In the middle of a robot's hollow joint, wires must pass a rotor spinning at up to 3,030 rpm. The piece that shields them also takes the joint's output angle to an encoder at the rear. Distances are from the output flange's inner floor, toward the rear.

- Output flange: Ø21 H7 bore, 3 mm deep; three M3 threads on Ø35.
- In front of the floor, a Ø43 clamping ring on the same three screws presses this piece home.
- Rotor: Ø22 bore, from 3.5 mm to the ball bearing, which sits in the rotor's rear end.
- Ball bearing: Ø20 bore, from 91.2 to 95.2 mm. It must slide on, and takes no thrust.
- Encoder ring: Ø20 bore, hub from 97.7 to 102.2 mm, held by two set screws.
- The wires' plastic liner is Ø17 outside and is pushed in from the front.
- The angle must not slip. 3,000 a year.

The rotor outside and the liner inside leave 2.5 mm for wall and clearance. I give 1.5 mm to the wall and 1 mm to the gap, which makes the tube Ø20 outside and lets bearing and encoder ring slide straight on.

At the front a collar of Ø43, 2.5 mm thick, lies under the clamping ring, and the three screws pass through it. They clamp it hard, so that the angle does not slip. A glued or pressed collar could creep and falsify the encoder, so tube and collar are one piece. Behind the collar a 3 mm pilot centres the tube in the flange.

It is turned from thick-walled 6061 tube, as the bore is then mostly there and only needs finishing. The rear journal is held to Ø19.99 h6, which is 19.977 to 19.990 mm, and to 0.03 mm of the pilot, since the tube is carried only at its two ends. The bearing's bore may be 0.010 mm under Ø20, so a journal of Ø20 h6 could jam in it.

Both ends of the bore have a 0.5 mm countersink. The front one also receives the liner's flared end.

CAD program (build123d, mm):

```python
"""Large cable tube. z runs toward the rear, and the output flange's inner floor is at z = -66.5."""

import math
from types import SimpleNamespace as Sizes
from build123d import *

LEAD, EDGE = 0.5, 0.3  # lead-in chamfers
CLOSE = 0.005
TIGHT = 0.005
FIRM = 0.02  # interference on the radius of the bearing plate's pilot, which its screws draw in
TRACK = 0.04  # by which a seal's track lies under the seat behind it, within the h11 of DIN 3760, so that what goes on that seat passes clear
NOSE_TAPER, NOSE_GAP = math.tan(math.radians(25)), 0.5  # the rotor shaft's lead-in for the nose seal's lip (DIN 3760), and the room before its end
CLEAR = {2.2: 2.4, 3: 3.4, 4: 4.5, 8: 9}  # clearance holes
TAPPED_SHEET = 3
BOARD = 1.6
GLAND_DEPTH = 1.2
GLAND_WIDTH = 1.9
TIP = 0.2  # between a spigot's end and its socket's floor
KEY_LENGTH = 6
WIDE = Sizes(name="Wide", r=60, band=9, seat=58, spigot=52, bore=44.5, depth=11.5, thread=4, screws=18, screw=12, screw_z=4.8, dowel=3, dowel_r=47.3)
MID = Sizes(name="Mid", r=39.5, band=9, seat=37.5, spigot=32, bore=24.5, depth=11.5, thread=4, screws=14, screw=12, screw_z=4.8, dowel=3, dowel_r=27.3)
SLIM = Sizes(name="Slim", r=42, band=7.5, seat=40, spigot=36, bore=30.5, depth=9.5, thread=3, screws=10, screw=10, screw_z=4.1, dowel=2, dowel_r=32.3)
for c in (WIDE, MID, SLIM):
    c.length, c.land = c.depth - TIP, c.spigot - CLOSE
    c.gland, c.gland_r = c.depth - GLAND_DEPTH, c.spigot - GLAND_WIDTH  # the step that carries the O-ring
LARGE = Sizes(
    name="Large", port=WIDE, front=-67, gap=2, shoulder=66, top=83, wall=5, seam=(44.5, 25), saddle=(-65, 66, 84), face=(37, 0.12),
    barrel=((-67, 60, 0), (-15, 61.9, 0.005), (35, 61.1, 0.018), (77.5, 54, 0.06)),
    # the inside
    lap=3, wiper_seat=56,
    gear=Sizes(size=25, r=55, face=-60, back=-26, ring=22, spline_r=42.5, pitch_r=32, bolt_r=51, out_r=38.5, thread=4, screws=12, out_screws=16, hub=12, bolt=30, out_bolt=16),
    o_rings=(34.5, 46), nose_seal=Sizes(r=20, width=4, boss=23, lead=3), washer=Sizes(bore=20, free=2.5),
    motor=Sizes(r=42.5, stack=17, coil=5.5, gap_r=31.5, bore=25.5, rim=2.2, overhang=1, nest=4),
    bearing=Sizes(name="6807", bore=17.5, r=23.5, width=7), tube_bearing=Sizes(name="6704", bore=10, r=13.5, width=4),
    shaft=Sizes(bore=11, nose=15, tail=16, clip=1.5, groove=14.3), tube_bore=8.5, seal=5, snap=Sizes(groove=24.1, bore=21.8, width=1.5),
    brake=Sizes(r=38, length=14, bolt_r=34, hub=21, flat=19.5, bore=21.5), encoder=Sizes(output_r=22, rotor_r=28),
    plate_r=50, stud_r=45.5, studs=(30, 25), board_r=50, board_flat=41, well_r=25, well_angle=60)
SMALL = Sizes(
    name="Small", port=SLIM, front=-62, gap=1.5, shoulder=45, top=77, wall=4, seam=(32, 32), saddle=(-46, 47, 84), face=(36, 0),
    barrel=((-62, 42, 0), (-20, 43.2, 0.003), (25, 42.8, 0.008), (73, 40.9, 0.018)),
    # the inside
    lap=3, wiper_seat=39,
    gear=Sizes(size=17, r=40, face=-57, back=-30, ring=19, spline_r=30, pitch_r=21.8, bolt_r=37, out_r=27, thread=3, screws=12, out_screws=16, hub=11, bolt=25, out_bolt=10),
    o_rings=(24, 33), nose_seal=Sizes(r=14, width=4, boss=20, lead=2.5), washer=Sizes(bore=14, free=2),
    motor=Sizes(r=25, stack=14, coil=4, gap_r=17.5, bore=13.5, rim=1.6, overhang=2, nest=0),
    bearing=Sizes(name="6705", bore=12.5, r=16, width=4), tube_bearing=Sizes(name="6702", bore=7.5, r=10.5, width=4),
    shaft=Sizes(bore=8.25, nose=11, tail=12, clip=1.2, groove=10.5), tube_bore=6, seal=4, snap=Sizes(groove=16.5, bore=14.7, width=1.2),
    brake=Sizes(r=26, length=12, bolt_r=22, hub=15.5, flat=14.2, bore=16), encoder=Sizes(output_r=15, rotor_r=19.5),
    plate_r=35, stud_r=31, studs=(25, 20), board_r=35.5, board_flat=27, well_r=31, well_angle=80)
WEB, SLEEVE, PILOT, PLATE, LIP = 4, 7, 2, 7, 1.5  # housing web, stator sleeve, bearing plate, bearing shoulders
WAVE = 1.2
WASHER = Sizes(strip=0.5, waves=3, play=0.2)  # the wave washers, and their play in the bearing's bore
PROUD = 1  # of the rear bearing over its plate; it centres the brake
BRAKE = Sizes(plate=2.5, disc=2, air=0.1, hub=8, sunk=3)  # friction plate, disc, air on each side of it, end of the hub, screw heads
READER = Sizes(seat=5.5, rim=1.5, screw=3, sensor=0.8, gap=0.5, hub=3, hub_length=4.5)  # seat's height, rim, screws from the edge; output ring's hub
COLLAR = 2.5  # the cable tube's, which the anchor's three screws clamp on the output flange
for j in (LARGE, SMALL):
    j.out = j.front - j.gap - j.port.band  # the face that the next link seats on
    j.floor = j.out + j.port.depth  # of the output flange's socket
    j.collar = j.floor - COLLAR  # the face that the cable anchor lies on
    j.web = j.gear.back + WEB
    j.seat = j.web - j.bearing.width  # of the front bearing
    j.snap_z = j.seat - WAVE - j.snap.width  # the ring that backs the wave washer
    j.boss = j.snap_z - j.seal
    j.seal_floor, j.seal_top = (j.gear.face + side * j.nose_seal.width / 2 for side in (-1, 1))
    j.nose = j.gear.face - j.nose_seal.lead  # of the rotor shaft
    j.nose_floor = j.nose - NOSE_GAP  # of the output flange's recess for it
    j.hub = j.gear.face + 4.5  # front of the wave generator's hub
    j.flange_r, j.flange_step, j.register = j.gear.r - 1, j.front - 0.4, j.gear.face + 2.5
    j.stack = j.web + 1 + j.motor.coil
    j.rear = j.stack + j.motor.stack + j.motor.coil + 1 - j.motor.nest  # front of the bearing plate
    j.magnets = (j.stack - j.motor.overhang, j.stack + j.motor.stack + j.motor.overhang)
    j.leads = min(j.stack + j.motor.stack + 2.5, j.rear - 1.3)  # where they leave the windings
    j.sleeve = j.rear + PILOT
    j.deck = j.sleeve + PLATE  # the brake and the studs stand here
    j.fixed = j.deck + PROUD - j.bearing.width  # the rear bearing, which takes the wave generator's thrust both ways
    j.nut, j.brake_back = j.deck + BRAKE.hub, j.deck + j.brake.length
    j.thread, j.tail = j.nut + 2, j.brake_back + 1.7  # the rotor shaft's threaded end
    j.reader, j.reader_bolt_r = j.brake_back + READER.seat, j.brake.r - READER.screw
    j.rings = j.reader - READER.sensor - READER.gap  # face of the encoder rings
    j.tube_end, j.board = j.rings + READER.hub_length, j.deck + j.studs[0]
    j.fixing = j.board + BOARD + j.studs[1]
    j.plate_bolt_r = j.motor.r + SLEEVE / 2
    j.boss_r, j.lip_r, j.coil_r = j.bearing.r + 3.5, j.bearing.r - LIP, j.motor.r - j.motor.rim + 1
    j.journal, j.track, j.plate_pilot = j.bearing.bore + TIGHT, j.bearing.bore - TRACK, j.motor.r + FIRM
    j.nose_track, j.track_end = j.shaft.nose - TRACK, j.seat - LEAD
    j.nose_r, j.washer_r = j.nose_track - NOSE_TAPER * j.nose_seal.lead, j.bearing.r - WASHER.play
    j.tube_r, j.tube_seat = j.tube_bearing.bore - CLOSE, j.tube_bearing.bore + 0.5
    j.keys = (j.hub + j.gear.hub / 2, j.nut - EDGE - KEY_LENGTH / 2)
    j.board_bore, j.cap_seat = j.tube_bore + 0.5, j.fixing + TAPPED_SHEET
ANCHOR = Sizes(r=21.5, bore=13.5, bolt_r=17.5, tapped=4.8, run_out=1.6, tongue=6, offset=3.5, height=8)  # run-out of its threads in pitches


def turned(profile):
    """The solid that a closed (radius, z) profile sweeps about z."""
    return Solid.revolve(Face(Wire.make_polygon([(r, 0, z) for r, z in profile])), 360, Axis.Z)


def tube_profile(j):
    """Outside of the cable tube, from its collar to its tail."""
    pilot = j.tube_seat - CLOSE
    return [(ANCHOR.r, j.collar), (ANCHOR.r, j.floor), (pilot, j.floor), (pilot, j.nose_floor), (j.tube_r, j.nose_floor + LEAD), (j.tube_r, j.tube_end - EDGE), (j.tube_r - EDGE, j.tube_end)]


j = LARGE

with BuildPart() as part:
    add(turned([*tube_profile(j), (j.tube_bore + LEAD, j.tube_end), (j.tube_bore, j.tube_end - LEAD), (j.tube_bore, j.collar + LEAD), (j.tube_bore + LEAD, j.collar)]))
    with Locations((0, 0, j.floor)):
        with PolarLocations(ANCHOR.bolt_r, 3):
            Hole(CLEAR[3] / 2)

result = part.part
```
